- Job: closes an opening in a robot's side and carries its controls and host socket.
- Datum: wheel axle centre; x rearward, z up, in mm.
- Opening: x 43.7 to 121.3, z 40.2 to 132.8, its lower front corner cut off by an arc of radius 91.7 about the datum. The body wall is 1.6 thick, with a frame behind it.
- M3 threads in the frame: (49.5, 127), (114.5, 127), (49.5, 87), (114.5, 47).
- Circuit board: its front lies 10 behind the panel's outer face; its 3.2 holes are at (88.5, 81) and (107, 103).
- 6 mm button caps: z 82, x 68.5, 79, 98, 108.5.
- 5 mm lamps: z 92, x 68.5, 79, 88.5, 98, 108.5; also (68, 104.5) and (68, 118).
- DE-9 socket, upright, at (80, 111.5), jack posts 25 apart. Buzzer at (101.5, 117).
- Load: fingers and plugs. Indoors.
- 400 a year.

Everything here is a hole in a flat plate, so I laser-cut it from 1.6 mm 5052 aluminium and powder-coat it. That thickness brings it flush with the body wall. The outline is 0.3 mm inside the opening all round, including the arc of radius 92.

Button holes are 6.6 mm and lamp holes 5.4 mm. This leaves 0.3 and 0.2 mm round caps and lamps before coating, so the board may sit slightly off without a button sticking.

The board hangs on two standoffs pressed into 4.2 mm holes. It is screwed to the panel first, and both go in as one unit. The socket's cut-out runs into a 3.1 mm slot for the two jack posts, which saves two separate holes with thin webs beside them. Nine 1.8 mm holes let the buzzer be heard. Four 3.4 mm holes take the M3 screws.

The part in CadQuery (millimetres):

```python
"""User panel, drawn flat about the wheel axle's centre: x points rearward, y is the brief's z (up),
and z points out of the robot, from 0 on the panel's inner face."""

import cadquery as cq

SHEET = 1.6                      # thickness, as the body wall's
PANEL_X, PANEL_Z, PANEL_ARC = (44, 121), (40.5, 132.5), 92
PANEL_HOLES = [(49.5, 127), (114.5, 127), (49.5, 87), (114.5, 47)]
BUTTONS = [(x, 82) for x in (68.5, 79, 98, 108.5)]       # aux 1, aux 2, reset, motors
LAMPS = [(x, 92) for x in (68.5, 79, 88.5, 108.5)] + [(98, 92), (68, 104.5), (68, 118)]
HOST_PORT, BUZZER = (80, 111.5), (101.5, 117)
DE9_CUTOUT = (21.5, 11.4, 3)
DE9_POSTS = 25
PANEL_POSTS = [(88.5, 81), (107, 103)]
CLEAR = {2: 2.4, 2.5: 2.9, 3: 3.4, 4: 4.5, 6: 6.6}
CLINCH_HOLE = 4.2                # for M3 self-clinching nuts and standoffs


def make_blank_panel():
    return (
        cq.Workplane("XY")
        .moveTo(PANEL_X[0], PANEL_Z[0])
        .rect(PANEL_X[1] - PANEL_X[0], PANEL_Z[1] - PANEL_Z[0], centered=False)
        .extrude(SHEET)
        .edges("|Z").fillet(1)
        .cut(cq.Workplane("XY").circle(PANEL_ARC).extrude(SHEET))
        .faces(">Z").workplane(origin=(0, 0, 0))
        .pushPoints(PANEL_HOLES).hole(CLEAR[3])
    )


def d_shell(long, short, r):
    return (
        cq.Workplane("XY")
        .center(*HOST_PORT)
        .polyline([
            (-short / 2, -long / 2),
            (short / 2, 0.18 * short - long / 2),
            (short / 2, long / 2 - 0.18 * short),
            (-short / 2, long / 2),
        ])
        .close()
        .extrude(SHEET)
        .edges("|Z").fillet(r)
    )


# DE-9 cut-out, open to the holes of its jack posts
jack_posts = cq.Workplane("XY").center(*HOST_PORT).slot2D(DE9_POSTS + 3.1, 3.1, 90).extrude(SHEET)

panel = (
    make_blank_panel()
    .cut(d_shell(*DE9_CUTOUT))
    .cut(jack_posts)
    .faces(">Z").workplane(origin=(0, 0, 0))
    .pushPoints(BUTTONS).hole(6.6)
    .pushPoints(LAMPS).hole(5.4)
    .pushPoints(PANEL_POSTS).hole(CLINCH_HOLE)
    .center(*BUZZER).rarray(3.4, 3.4, 3, 3).hole(2 * 0.9)
)

result = panel
```
